A light bench carousel carries pipettes high up and must not tip on a 10° slope with three of them on the low side. This piece supplies the weight in its base.

- Mass at least 0.45 kg, with its centre no more than 10 mm above the bench.
- It lies on a flat cover whose upper face is 4.5 mm above the bench, centred on the stand's axis.
- Four round wells rise from the cover at radius 34 mm, 90° apart. They are 12 mm across and locate the piece.
- Ribs in the base press on it from above and will be set to its height, up to 6 mm.
- The stems of the feet come up at radius 76 mm; keep within radius 72 mm.
- Moisture and 70% ethanol may seep in.
- 20,000 a year.

Within 72 mm radius and 6 mm height, plastic can't reach 0.45 kg, so this is steel. A flat disc 136 mm across and 5 mm thick has an area of about 13,300 mm² after its holes: 66.6 cm³ × 7.85 g/cm³ = 0.52 kg. Its centre lies 7 mm above the bench.

A flat shape in S235 can be blanked and pierced in one stroke, which suits 20,000 a year better than turning or casting. The four holes are 12.5 mm wide, 0.25 mm clear of the wells all round. There is a 30 mm bore in the middle, and 12.7 mm of metal is left between it and each hole, more than two thicknesses, so the punches don't distort the strip between them. Tumbling takes off the burr, and zinc plating protects the cut edges from moisture.

The model, in CadQuery:

```python
"""Ballast, z from its underside, which lies on the cover 4.5 mm above the bench."""

import cadquery as cq

BALLAST_R, BALLAST_T, BALLAST_HOLE, BALLAST_BORE = 68, 5, 12.5, 30
SCREWS = 4
SCREW_R = 34

result = (
    cq.Workplane("XY")
    .circle(BALLAST_R)
    .circle(BALLAST_BORE / 2)
    .polarArray(SCREW_R, 0, 360, SCREWS)
    .circle(BALLAST_HOLE / 2)
    .extrude(BALLAST_T)
)
```
